A video unit rides in the tail of a quadcopter, and this piece holds it without rattle. Datum: craft centre, y forward, heights from the lower deck, in mm.

- Unit: 37.8 wide, 44 long, 14.4 high, about 50 g. It needs air on its faces, and its leads leave at the rear.
- The upper deck's underside is at 25.
- Posts at (±18.5, −27) and (±9.5, −87.2) have collars 5.5 in diameter over their top 4.5. The unit's front may rest against the first pair.
- Another holder surrounds the rear posts up to height 21.
- Nut heads at (±10, −35.5) reach height 9.
- Keep clear below the upper deck: an 8 hole at (0, −75.3) and tie slots out to x = ±7.
- It goes on from above before the upper deck, without screws.
- 300 a year. The shop moulds plastics but can't print flexible ones.

A stretched soft cage holds the unit without screws and takes up shocks. I mould it in TPU. Printing would be cheaper for 300, but the shop can't do it.

The seat is 37.2 × 43.4 × 13.8 mm, 0.6 mm under the unit each way. Two corner posts at the rear push the unit forward against the front pair of frame posts, which also shut the opening it slides in by. The walls are 1.8 mm thick, with a window of 33 × 9 mm in each. Narrow rails and cross straps above and below leave most of the unit open to the air.

The underside is at height 9, and the unit lies 1.2 mm higher, clear of the nut heads. Four rings with 5.2 mm bores stretch over the 5.5 mm collars. The front ones are cut away inside, below the top 1 mm, so the unit can pass. Two hollow yokes, starting at x = ±8, reach back to the rear posts and leave the cable hole free between them. The unit itself covers the front 2.45 mm of that hole: it rests on the front posts at y = −29.75 and ends at −73.75. A cable up to 5.5 mm thick still passes straight down behind it.

One slide forms the seat. The walls must spring off the pads that form the windows, which needs a trial.

The 1 mm rounding of each rear corner stops at height 21, under the yoke, and the corner is square above. If it ran on past the yoke, it would leave a notch, 1 mm deep, that tapers to nothing. The mould would need a knife edge there, and the yoke could tear from it.

The model, in FreeCAD:

```python
"""Air unit cage."""

import FreeCAD as App
import Part
from FreeCAD import Vector

ARM_T = 5
SMALL_T = 2  # plate between the arms and the front posts
SHORT_STANDOFF = 18
LONG_STANDOFF = SHORT_STANDOFF + SMALL_T + ARM_T
TAIL_POST = (9.5, -87.2)
ROOT_OUTER = (18.5, 27)
LEAD_IN = 0.3  # chamfer where a screw, tab or standoff enters
COLLAR_D = 5.5
STRETCH = 0.3  # soft bores are this much under what they grip
HOLDER_TOP = 21
UNIT_SIZE, UNIT_GRIP = (37.8, 44, 14.4), 0.6  # the cage is stretched over the unit in all three directions
SEAT_W, SEAT_L, SEAT_H = (size - UNIT_GRIP for size in UNIT_SIZE)
SEAT_REAR = -ROOT_OUTER[1] - COLLAR_D / 2 - SEAT_L  # the corner posts press the unit against the root standoffs
CAGE_WALL, CAGE_ROOF_T, CAGE_LEDGE_T = 1.8, 1, 1.2
CAGE_X = SEAT_W / 2 + CAGE_WALL
CAGE_TOP = LONG_STANDOFF  # cage and antenna holder fill the height between the decks
CAGE_BOTTOM = CAGE_TOP - CAGE_ROOF_T - SEAT_H - CAGE_LEDGE_T
CAGE_FRONT, CAGE_WALL_FRONT, CAGE_REAR = -29.8, -33.5, -76.5
CAGE_RAIL_W, CAGE_POST_W, CAGE_POST_R = 5.2, 3.8, 1
CAGE_BAR_Y, CAGE_BAR_W = -53.5, 6
CAGE_STRAP_Y = -69.5  # second strap under the unit
CAGE_YOKE_X = 8  # the lead hole and its tie slots open between the two yokes
CAGE_YOKE = [(CAGE_YOKE_X, CAGE_REAR), (CAGE_X - CAGE_WALL, CAGE_REAR), (CAGE_X - CAGE_WALL, CAGE_REAR + CAGE_WALL), (CAGE_X, CAGE_REAR + CAGE_WALL),
             (CAGE_X, -79, 6), (13, -89.5), (6, -85), (CAGE_YOKE_X, -81)]  # the step forward squares the post's rounded corner
CAGE_YOKE_HOLLOW, CAGE_YOKE_T = [(0, CAGE_REAR), (18.6, CAGE_REAR), (18.6, -78.4), (14, -85), (0, -85)], 1.4
CAGE_SIDE = [(CAGE_FRONT, CAGE_TOP), (CAGE_FRONT, 20.5), (CAGE_WALL_FRONT, 18.5), (CAGE_WALL_FRONT, CAGE_BOTTOM), (CAGE_REAR, CAGE_BOTTOM),
             (CAGE_REAR, CAGE_TOP)]
CAGE_WINDOW_AT, CAGE_WINDOW_L, CAGE_WINDOW_H = (CAGE_BAR_Y, 15.3), 33, 9
RING_D, RING_H = 8.4, 5


def aft(corner):
    """A corner of the front half, mirrored into the rear half."""
    return (corner[0], -corner[1], *corner[2:])


def extruded(points, direction):
    return Part.Face(Part.makePolygon(points + points[:1])).extrude(direction)


def prism(corners, z, height):
    """An upright prism through corners (x, y) or (x, y, radius)."""
    solid = extruded([Vector(c[0], c[1], z) for c in corners], Vector(0, 0, height))
    for x, y, *own in corners:
        if own:
            middle = Vector(x, y, z + height / 2)
            solid = solid.makeFillet(own[0], [e for e in solid.Edges if e.CenterOfMass.distanceToPoint(middle) < 1e-3])
    return solid


front_ring, ring_bore = aft(ROOT_OUTER), COLLAR_D - STRETCH

# right wall with its window
wall = extruded([Vector(CAGE_X, y, z) for y, z in CAGE_SIDE], Vector(-CAGE_WALL, 0, 0))
window = Part.makeBox(CAGE_WALL, CAGE_WINDOW_L, CAGE_WINDOW_H,
                      Vector(CAGE_X - CAGE_WALL, CAGE_WINDOW_AT[0] - CAGE_WINDOW_L / 2, CAGE_WINDOW_AT[1] - CAGE_WINDOW_H / 2))
window = window.makeFillet(0.6, [e for e in window.Edges if e.BoundBox.XLength > CAGE_WALL / 2])
wall = wall.cut(window)
# corner post that pushes the unit forward
post = Part.makeBox(CAGE_POST_W, SEAT_REAR - CAGE_REAR, CAGE_TOP - CAGE_BOTTOM, Vector(CAGE_X - CAGE_POST_W, CAGE_REAR, CAGE_BOTTOM))
# ledge and straps under the unit
ledge = Part.makeBox(CAGE_RAIL_W, CAGE_WALL_FRONT - CAGE_REAR, CAGE_LEDGE_T, Vector(CAGE_X - CAGE_RAIL_W, CAGE_REAR, CAGE_BOTTOM))
straps = [Part.makeBox(CAGE_X, CAGE_BAR_W, CAGE_LEDGE_T, Vector(0, y - CAGE_BAR_W / 2, CAGE_BOTTOM)) for y in (CAGE_BAR_Y, CAGE_STRAP_Y)]
# rail and cross bar over the unit
rail = Part.makeBox(CAGE_RAIL_W, CAGE_FRONT - CAGE_REAR, CAGE_ROOF_T, Vector(CAGE_X - CAGE_RAIL_W, CAGE_REAR, CAGE_TOP - CAGE_ROOF_T))
bar = Part.makeBox(CAGE_X, CAGE_BAR_W, CAGE_ROOF_T, Vector(0, CAGE_BAR_Y - CAGE_BAR_W / 2, CAGE_TOP - CAGE_ROOF_T))
cage = wall.multiFuse([post, ledge, *straps, rail, bar]).removeSplitter()
post_corner = Vector(CAGE_X, CAGE_REAR, (CAGE_BOTTOM + CAGE_TOP) / 2)
cage = cage.makeFillet(CAGE_POST_R, [e for e in cage.Edges if e.CenterOfMass.distanceToPoint(post_corner) < 1e-3])
# yoke, hollow underneath, and the rings on the tail standoff and the root standoff
cage = cage.fuse(prism(CAGE_YOKE, HOLDER_TOP, CAGE_TOP - HOLDER_TOP))
cage = cage.cut(prism(CAGE_YOKE_HOLLOW, HOLDER_TOP, CAGE_TOP - CAGE_YOKE_T - HOLDER_TOP))
cage = cage.multiFuse([
    Part.makeCylinder(RING_D / 2, CAGE_TOP - HOLDER_TOP, Vector(*TAIL_POST, HOLDER_TOP)),
    Part.makeCylinder(RING_D / 2, RING_H, Vector(*front_ring, CAGE_TOP - RING_H)),
]).removeSplitter()
for base in (Vector(*front_ring, CAGE_TOP - RING_H), Vector(*TAIL_POST, HOLDER_TOP)):
    cage = cage.cut(Part.makeCylinder(ring_bore / 2, RING_H + 1, base))
    cage = cage.cut(Part.makeCone(ring_bore / 2 + LEAD_IN, ring_bore / 2, LEAD_IN, base))
# the unit slides in under the front rings; on the frame the root standoffs shut this way
cage = cage.cut(Part.makeBox(SEAT_W, 2 * RING_D, RING_H, Vector(-SEAT_W / 2, front_ring[1] - RING_D, CAGE_TOP - CAGE_ROOF_T - RING_H)))
cage = cage.fuse(cage.mirror(Vector(0, 0, 0), Vector(1, 0, 0))).removeSplitter()

result = cage
Part.show(result)
```
